At 160,000 a year, eight to a robot, one disc must close either end of any brush half on a pool cleaner. From the end of the brush's tube: the tube measures 54 mm outside and 48 mm inside, with two opposite 6 mm holes 12 mm in. Soft finned rings of 58 mm body diameter sit on it and can be turned to suit. They end in six notches, 10° wide and 1.7 mm deep, at the inner end, and in six lugs, 9.6° wide and 1.5 mm high, at the outer, all at 60° pitch. The outer disc is driven by a 13 mm hexagon, 11 mm long, whose shoulder stops 3.5 mm outside the tube. The inner one runs on a fixed 8 mm steel axle, whose support has an 18 mm round face 3.8 mm outside the tube. A jam brings 1.7 N m. The brush turns at 125 rpm in pool water, and must flood and drain.

Running on steel in water and snapping into a tube both suit acetal, injection moulded. Two slides free the barbs.

The 62 mm rim covers the rings' ends. A 47.4 mm plug centres the disc in the tube, and two barbs on slit tongues spring 0.6 mm into the tube's holes, so no screws are needed.

The hub has a 13.1 mm hexagon socket, 11.5 mm deep, and beyond it an 8.2 mm bore for the axle. Every disc has both, which lets one mould serve the driven and the running end.

Four dogs, 1.5 mm high, stand behind the rim. They are spaced unevenly, at 60° and 120°. At the inner end they enter the rings' notches; turned over at the outer, they fall between the lugs, about 5° clear of them, and carry nothing. So the driven disc's two barbs pass the whole torque to the tube: at 24 mm radius, 1.7 N m is about 35 N a barb. Sideways, 10 mm from a tongue's root of 7.5 x 2.3 mm, that makes about 16 MPa, and acetal yields at about 60. The tongues hold, but the barbs' corners do not. A barb stands only 0.6 mm in its hole and, being square and 4 mm wide, meets the round edge with a corner. At 35 N, 1 mm of edge would have to bear to stay at 60 MPa, so a jam crushes the corner. The barbs must become round, 5.6 mm across and centred on the holes, with their full height kept from the rim's side down to the hole's middle and the slope below. Then 2.8 mm of edge bears, at about 21 MPa. What the rings' grip on the tube does not take goes on through the inner disc's barbs and dogs: at 28 mm radius, at most about 15 N a dog.

Six 6 mm holes let the tube flood and drain.

The model, in build123d:

```python
"""Brush disc. z = 0 lies on the tube's end, and z points out of the tube. Two barbs hold it in the tube and carry the torque; at the inner end the dogs pass it on to the notches of the finned rings (SLEEVE)."""

import math
from build123d import *

DRAFT = 0.6
FINS = 24
SLEEVE_R = 29
SLEEVE_LUG = 1.5
TUBE_D = 54
TUBE_WALL = 3
TUBE_HOLE_AT = 12
DISC_R, DISC_T, HEX = 31, 3, 13
ROD_D = 8
SIDES = (1, -1)  # of a tongue, along x
CUT = Mode.SUBTRACT


def lean(length, degrees=DRAFT):
    return length * math.tan(math.radians(degrees))


def polar(r, degrees, at=(0, 0)):
    return at[0] + r * math.cos(math.radians(degrees)), at[1] + r * math.sin(math.radians(degrees))


def post(d, z0, z1, at=(0, 0), draft=DRAFT):
    """A round body, d across at z0, that narrows toward z1 (a negative draft widens it)."""
    plane, h = Plane((*at, z0), x_dir=(1, 0, 0), z_dir=(0, 0, z1 - z0)), abs(z1 - z0)
    return Solid.make_cone(d / 2, d / 2 - lean(h, draft), h, plane) if draft else Solid.make_cylinder(d / 2, h, plane)


def outline(points, radius=0):
    face = Face(Wire.make_polygon([(x, y, 0) for x, y in points]))
    return face.fillet_2d(radius, face.vertices()) if radius else face


def oblong(length, width, radius, at=(0, 0)):
    return outline([(at[0] + s * length / 2, at[1] + t * width / 2) for s, t in ((1, 1), (-1, 1), (-1, -1), (1, -1))], radius)


def prism(face, z0, z1):
    return Solid.extrude(Pos(0, 0, z0) * face, (0, 0, z1 - z0))


def between(low, z0, high, z1):
    """A ruled body from one outline to another."""
    return Solid.make_loft([Pos(0, 0, z0) * low.outer_wire(), Pos(0, 0, z1) * high.outer_wire()], ruled=True)


def pad(length, width, radius, z0, z1, at=(0, 0), draft=DRAFT):
    """A rounded block, length x width at z0, that narrows toward z1 (a negative draft widens it)."""
    less = lean(abs(z1 - z0), draft)
    return between(oblong(length, width, radius, at), z0, oblong(length - 2 * less, width - 2 * less, radius and max(radius - less, 0.3), at), z1)


def along_x(shape):
    """Lays a body drawn with (x, y, z) = (y, z, x) of the disc."""
    return Plane.YZ.location * shape


def hexagon(across, z0, z1, draft=DRAFT):
    face = lambda af: outline([polar(af / math.sqrt(3), 60 * k) for k in range(6)])
    return between(face(across), z0, face(across - 2 * lean(abs(z1 - z0), draft)), z1)


plug, catch = TUBE_D / 2 - TUBE_WALL - 0.3, 2 - TUBE_HOLE_AT
barb = outline([(plug - 0.5, catch), (plug + 0.9, catch), (plug + 0.9, catch - 0.9), (plug - 0.5, catch - 4.4)])
with BuildPart() as disc:
    with BuildSketch(Plane.XZ):  # rim, then the plug and the hub
        Polygon((0, 0), (DISC_R, 0), (DISC_R, 1.4), (DISC_R - 1.4, DISC_T), (9, DISC_T), (9, DISC_T + 0.5), (0, DISC_T + 0.5), align=None)
        Polygon((plug - 2.3, 0), (plug - 2.1, -15), (plug - 0.7, -15), (plug - 0.15, -14), (plug, 0), align=None)
        Polygon((0, 0), (0, -16), (6.8, -16), (6.9, -11), (9.85, -11), (10, 0), align=None)
    revolve(axis=Axis.Z)
    with BuildSketch():
        with PolarLocations(0, 2, -540 / FINS), PolarLocations(0, 2, 0, 120):
            Polygon(polar(TUBE_D / 2 + 0.3, -4.8), polar(SLEEVE_R, -4.8), polar(SLEEVE_R, 4.8), polar(TUBE_D / 2 + 0.3, 4.8), align=None)
    extrude(amount=-SLEEVE_LUG)
    with PolarLocations(0, 2):  # a barb on a tongue between two slits
        add(along_x(prism(barb, -2, 2)))
        add([pad(2, 8, 0, -16, -0.5, (s * 4.5, plug - 1.5), 1) for s in SIDES], mode=CUT)
    with BuildSketch():  # the tube floods and drains through these
        with PolarLocations(15.5, 6):
            Circle(3)
    extrude(amount=DISC_T, mode=CUT)
    add([hexagon(HEX + 0.1, DISC_T + 0.5, -8), post(ROD_D + 0.2, -8, -16, draft=-DRAFT)], mode=CUT)

result = disc.part
```
